A toy robot's leg swings passively between pelvis and foot; this is the half that faces the other leg. Datum: the hip axis and the leg's seam.

- Hip pin: steel, 5 mm, running through the seam. The pelvis frame's hub faces this half 14.3 mm from the seam.
- Ankle pin: steel, 3 mm, 80 mm below the hip, ending 13 mm from the seam. The foot's block fills the first 8 mm and needs room to turn 12 degrees each way.
- Above the hip, a fork 6.6 mm wide must be worked by the leg at 22 mm height. The outer half supplies the other half of that finger.
- Two 0.8 mm leads pass from pelvis to foot inside the leg.
- The outer half's three screw bosses, 4.4 mm across, enter this half by 1 mm. They stand 9 mm in front of the hip axis and 13 mm below it, 6 in front and 46 below, and 9.7 in front and 82.9 below.
- The pelvis cover limits the depth to 18 mm.
- Load: 100 N down the leg, shared with the outer half.
- Yearly need: 100,000.

The load runs from hip pin to ankle pin, so those two places get solid bosses and the rest is a 1.6 mm ABS shell, up to 16.6 mm deep.

At the hip a hub reaches out to 14.1 mm and runs against the pelvis with 0.2 play. Its bore is 5.2 mm at the seam and opens outward with the core pin's draft. At the ankle the boss starts 8.2 mm from the seam, just clear of the foot, and its blind hole holds the last 5 mm or so of the pin. With 50 N that is about 3.5 MPa. The hole's floor also keeps the pin from working out.

The shin is open behind and below, so the foot can swing. A tapering horn above the hip ends in a rounded head 6 mm across, which slides and tilts in the fork. The leads enter by a half-round groove in the seam behind it.

Three screws go in from this side, out of sight.

CAD program (CadQuery, mm):

```python
"""Right leg inner. It lies on its seam: X points to the robot's back, Y up the leg and Z toward the other leg."""

from math import atan2, cos, degrees, radians, sin, tan
import cadquery as cq

WALL = 1.6
DRAFT = 1.0
PIN_DRAFT = 0.6  # bosses, ribs and bores
PLAY = 0.2  # between moulded pieces that move
GAP = 0.1  # between moulded pieces that are trapped or glued
SMALL = dict(d=2.2, length=6.5, pilot=1.7, clear=2.5, boss=4.4, well=4.8)  # tapping screw 2.2 x 6.5
LEAD_IN = 0.3  # chamfer at the mouth of a bore
SPIGOT = 1.0  # a screw boss enters its mate by this much, and so locates the halves
SEAT = SPIGOT + WALL  # screw head above the seam


def polar(r, angle, centre=(0, 0)):
    return centre[0] + r * cos(radians(angle)), centre[1] + r * sin(radians(angle))


def both(points):
    """The points and their mirror images across X = 0."""
    return [*points, *((-p[0], *p[1:]) for p in reversed(points) if p[0])]


def rect(x0, x1, y0, y1, r=0):
    return [(x0, y0, r), (x1, y0, r), (x1, y1, r), (x0, y1, r)]


def strip(a, b, width, r=0):
    nx, ny = polar(width / 2, degrees(atan2(b[1] - a[1], b[0] - a[0])) + 90)
    return [(a[0] - nx, a[1] - ny, r), (b[0] - nx, b[1] - ny, r), (b[0] + nx, b[1] + ny, r), (a[0] + nx, a[1] + ny, r)]


def outline(corners, z=0, inset=0):
    """The edges of a closed line through corners (x, y) or (x, y, radius), moved inward by inset."""
    points = [cq.Vector(p[0], p[1], z) for p in corners]
    ring = list(zip(points[-1:] + points[:-1], points, points[1:] + points[:1]))
    way = 1 if sum(p.x * q.y - q.x * p.y for _, p, q in ring) > 0 else -1
    runs = []
    for (before, here, after), corner in zip(ring, corners):
        u, v = (here - before).normalized(), (after - here).normalized()
        bend = way * atan2(u.cross(v).z, u.dot(v))
        inward = cq.Vector(-u.y - v.y, u.x + v.x, 0).normalized() * way
        tip = here + inward * (inset / cos(bend / 2))
        if len(corner) > 2 and corner[2]:
            r = corner[2] - (inset if bend > 0 else -inset)
            r = max(r, 0.15)
            leg, rise = r * tan(abs(bend) / 2), r * (1 / cos(bend / 2) - 1)
            runs.append([tip - u * leg, tip + inward * (rise if bend > 0 else -rise), tip + v * leg])
        else:
            runs.append([tip])
    edges = []
    for run, following in zip(runs, runs[1:] + runs[:1]):
        edges += [cq.Edge.makeThreePointArc(*run)] if len(run) > 1 else []
        edges.append(cq.Edge.makeLine(run[-1], following[0]))
    return edges


def is_arc(edge):
    return edge.geomType() == "CIRCLE"


def lofted(*levels):
    """A solid ruled from outline to outline, with true planes and cones where it has them."""
    wires = [cq.Wire.assembleEdges(level) for level in levels]
    faces = [cq.Face.makeFromWires(wires[0]), cq.Face.makeFromWires(wires[-1])]
    for k, (low, high) in enumerate(zip(levels, levels[1:])):
        if any(is_arc(edge) for edge in low):  # the rounded corners
            sides = cq.Solid.makeLoft(wires[k : k + 2], True).Faces()
            faces += [f for f in sides if f.geomType() != "PLANE" and any(is_arc(edge) for edge in f.Edges())]
        for a, b in zip(low, high):
            if is_arc(a):
                continue
            p, q, r, s = a.startPoint(), a.endPoint(), b.endPoint(), b.startPoint()
            if abs((q - p).cross(s - p).normalized().dot(r - p)) < 1e-8:
                faces.append(cq.Face.makeFromWires(cq.Wire.makePolygon([p, q, r, s], close=True)))
            else:
                faces.append(cq.Face.makeRuledSurface(a, b))
    return cq.Solid.makeSolid(cq.Shell.makeShell(faces))


def slab(corners, z0, z1, draft=DRAFT, inset=0, bevel=0):
    """The outline at z0, drawn to z1 with draft; bevel chamfers the far end."""
    edge = z1 - bevel * (1 if z1 > z0 else -1)
    lean = inset + abs(edge - z0) * tan(radians(draft))
    levels = [(z0, inset), (edge, lean)] + [(z1, lean + bevel)] * bool(bevel)
    return lofted(*(outline(corners, *level) for level in levels))


def taper(foot, top, z0, z1, inset=0, draft=0):
    """From one outline at z0 to another with as many corners at z1."""
    return lofted(outline(foot, z0, inset), outline(top, z1, inset + abs(z1 - z0) * tan(radians(draft))))


def post(at, d, z0, z1, draft=PIN_DRAFT):
    """A round boss or core pin, d across at z0; it narrows toward z1, or widens if draft is negative."""
    start, way = cq.Vector(at[0], at[1], z0), cq.Vector(0, 0, 1 if z1 > z0 else -1)
    high = abs(z1 - z0)
    if draft:
        return cq.Solid.makeCone(d / 2, d / 2 - high * tan(radians(draft)), high, start, way)
    return cq.Solid.makeCylinder(d / 2, high, start, way)


def lathe(corners, at=(0, 0)):
    """The profile of corners (r, z) or (r, z, radius), revolved about Z."""
    wire = cq.Wire.assembleEdges(outline(corners)).rotate(cq.Vector(0, 0, 0), cq.Vector(1, 0, 0), 90)
    turned = cq.Workplane("XZ").newObject([wire]).toPending().revolve(360, (0, 0, 0), (0, 1, 0))
    return turned.translate((at[0], at[1], 0)).val()


def group(solids):
    return cq.Workplane().newObject(solids)


def well_bosses(points, screw=SMALL):
    return [post(p, screw["well"] + 2.4, -SPIGOT, 70, -PIN_DRAFT) for p in points]


def tie(at, way, width, z0, z1=70):
    """Joins a boss to the wall that lies in that direction, so that no slit is left between them."""
    return slab(strip(at, polar(9, way, at), width), z0, z1, -PIN_DRAFT)


def bore(at, d, z0, z1):
    """A running hole, d across at z0 and widening toward z1."""
    return post(at, d, z0, z1, -0.55)


def wells(points, screw=SMALL, z=0, reach=70):
    """Socket for the spigot, clearance hole and well for each screw's head."""
    socket, clear, well = screw["boss"] / 2 + GAP, screw["clear"] / 2, screw["well"] / 2
    flare = well + reach * tan(radians(PIN_DRAFT))
    section = [(0, -1), (socket, -1), (socket, SPIGOT), (clear, SPIGOT), (clear, SEAT), (well, SEAT), (flare, reach), (0, reach)]
    return [lathe([(r, z + h) for r, h in section], p) for p in points]


def lead_in(at, d, z, way=1):
    """The chamfer at the mouth z of a bore that runs on toward way x Z."""
    return post(at, d + 2 * LEAD_IN + 0.2, z - way * 0.1, z + way * (LEAD_IN + 0.15), 45)


LINK = 80  # hip to ankle
LEG_Y, FOOT_Y = 36, 39
PIN_RUN = 3.25
ANKLE_EAR = 11  # how far the ankle pin's bore in the foot reaches from the foot's own seam, which lies 3 mm outside the leg's
THIGH = [(-12, 4.2, 6), (0, 6.2, 14), (11.8, 4.4, 2), (11.8, -42), (-18.6, -42), (-19.6, -27, 30), (-17.5, -5, 14)]
THIGH_TOP = [(-9, 3.4, 5), (0, 5.2, 13), (10.4, 3.4, 1.5), (10.4, -41), (-14.6, -41), (-15.4, -27, 28), (-13.5, -5, 12)]
THIGH_BAND = [(-13, 4.6, 6), (-6, 4.4), (-6, -40), (-20.4, -40), (-20.4, -31), (-22, -28.5, 2), (-21.6, -22), (-20.4, -20), (-19.6, -4.5, 14)]
SHIN_PLATES = [  # outline at the seam, how far the front edge falls back, and how far it lies under the top plate
    ([(-21.3, -39.3), (12.4, -35.4), (12.4, -44.3), (0, -52.5, 40), (-17.4, -57.7), (-20.5, -50, 30)], 3.8, 0),
    ([(-19, -48), (12.1, -40), (12.1, -53.7), (0, -60.3, 40), (-13.2, -64.6), (-16.4, -57.5, 30)], 2.8, 0.6),
    ([(-15.5, -56), (11.8, -48), (11.8, -74), (3, -84.6, 4), (-9.5, -84), (-10.2, -70, 16)], 1.2, 1.2),
]
LEG_DEPTH = (13.6, 16.2)  # thigh and shin
BARREL, BARREL_D = (-9.7, -82.9), 8.6
LEG_SCREWS = [(-9, -13), (-6, -46), BARREL]  # from the inner side
HORN, HORN_D, HORN_HALF = 22, 6, 3  # the horn that works the fork: its ball above the hip, and half its thickness
HORN_SIDE = both([(5, 4.3), (5, 5), (4, 11), (2.1, HORN - 2.4), (2.1, HORN - 1)])
LEG_LEADS = 7.7  # the hole for the motor's leads, behind the horn
HIP_BOSS = 13.8  # from the seam; the leg's hub toward the pelvis frame ends 0.3 beyond this
HIP_PIN = 5
ANKLE_PIN_LENGTH = 28


def leg_form(inset=0):
    thigh, shin = LEG_DEPTH
    foot, top = ([(p[0], p[1] - 2 * inset * (p[1] < -40), *p[2:]) for p in ring] for ring in (THIGH, THIGH_TOP))
    form = cq.Workplane(obj=taper(foot, top, 0, thigh - inset, inset))
    # the swell above the knee
    form = form.union(taper([(-9, -43, 1), (10.6, -43, 1), (10.6, -17, 5), (-3, -17, 6)], [(-6, -42, 1), (10, -42, 1), (10, -24, 4), (-1, -24, 5)], 9, shin - 0.4 - inset, inset))
    for corners, back, under in SHIN_PLATES:
        top = [(p[0] + back, p[1] + 0.4 * back * (k > 0), *p[2:]) if p[0] < -9 else p for k, p in enumerate(corners)]
        if inset:  # the room runs on from plate to plate
            corners, top = [[(p[0], p[1] + 4 * (k < 2) * (under > 0), *p[2:]) for k, p in enumerate(ring)] for ring in (corners, top)]
        form = form.union(taper(corners, top, 0, shin - under - inset, inset, DRAFT))
    return form


def leg_half():
    thigh, shin = LEG_DEPTH
    plate, ankle = shin - SHIN_PLATES[2][2], (0, -LINK)
    ear = ANKLE_EAR + PLAY - (FOOT_Y - LEG_Y)  # where the foot's ankle block ends

    half = leg_form().union(slab(THIGH_BAND, 0, 3.8, bevel=0.5))
    half = half.union(group([
        taper(rect(x0, x1, y - 0.9, y + 0.9), rect(x0 + 4, x1, y - 0.9, y + 0.9), 0, z, draft=DRAFT)
        for x0, x1, y, z in ((-19.6, 9.5, -13.5, 14.3), (-20.4, -8, -30.8, thigh + 0.7))
    ]))
    half = half.union(group([
        slab(strip((max(-8.5, 9.5 + (y + 14) * 1.15), y), (9.8, y), 1.2), thigh - 3.5, thigh + 0.6, 3)
        for y in (-18, -20.6, -23.2, -25.8, -28.4, -31, -33.6)
    ]))
    for (corners, back, under), z in zip(SHIN_PLATES[:2], (shin, shin - SHIN_PLATES[1][2])):  # a bead along each plate's edge
        edge = [(corners[2][0] - 1.1, corners[2][1]), (0, corners[3][1] + 0.7, 40), (corners[4][0] + back + 1.2, corners[4][1] + 0.4 * back + 1)]
        half = half.union(slab(edge + [(p[0], p[1] + 1.2, *p[2:]) for p in edge[::-1]], z - 0.2, z + 0.4, 15))
    half = half.union(group([lathe([(0, 0), (BARREL_D / 2, 0), (BARREL_D / 2 - 0.25, plate + 0.8, 1), (0, plate + 0.8)], BARREL)]))
    half = half.union(post((0, 0), HIP_PIN + 3.4, thigh - 1, HIP_BOSS + 0.3, 0))

    mouth = slab([(-4.8, -62), (8, -58), (20, -58), (20, -90), (-6.8, -90), (-4.8, -78)], 0, plate - WALL)  # open behind and below for the foot
    inside = [post((0, 0), HIP_PIN + 3.6, -1, 30, -PIN_DRAFT), tie((0, 0), 90, HIP_PIN + 3.2, -1), post(BARREL, BARREL_D - 1.6, -1, 30, -PIN_DRAFT)]
    inside += well_bosses(LEG_SCREWS[:2])
    half = half.cut(leg_form(WALL).union(mouth).cut(group(inside)))

    above = cq.Workplane(cq.Plane(origin=(0, HORN - 7, HORN_HALF), xDir=(1, 0, 0), normal=(0, 0.2, 1))).rect(60, 60).extrude(20)
    horn = cq.Workplane(obj=slab(HORN_SIDE, 0, HORN_HALF)).cut(above)
    ball = lathe([(0, 0), (HORN_D / 2, 0), (HORN_D / 2 - 0.05, HORN_HALF - 0.8, 1.9), (0, HORN_HALF - 0.8)], (0, HORN))
    half = half.union(group([horn.val(), ball]))

    half = half.union(post(ankle, 6.4, ear, plate - 1, -PIN_DRAFT))
    half = half.cut(group([bore(ankle, PIN_RUN - 0.15, ANKLE_PIN_LENGTH / 2 + 0.4 - 1, 7), lead_in(ankle, PIN_RUN, ear)]))
    half = half.cut(bore((0, 0), HIP_PIN + PLAY, -1, 20))
    half = half.cut(cq.Workplane("XZ", origin=(LEG_LEADS, 0, 0)).circle(1.6).extrude(-8))
    return half.cut(group(wells(LEG_SCREWS)))


result = leg_half()
```
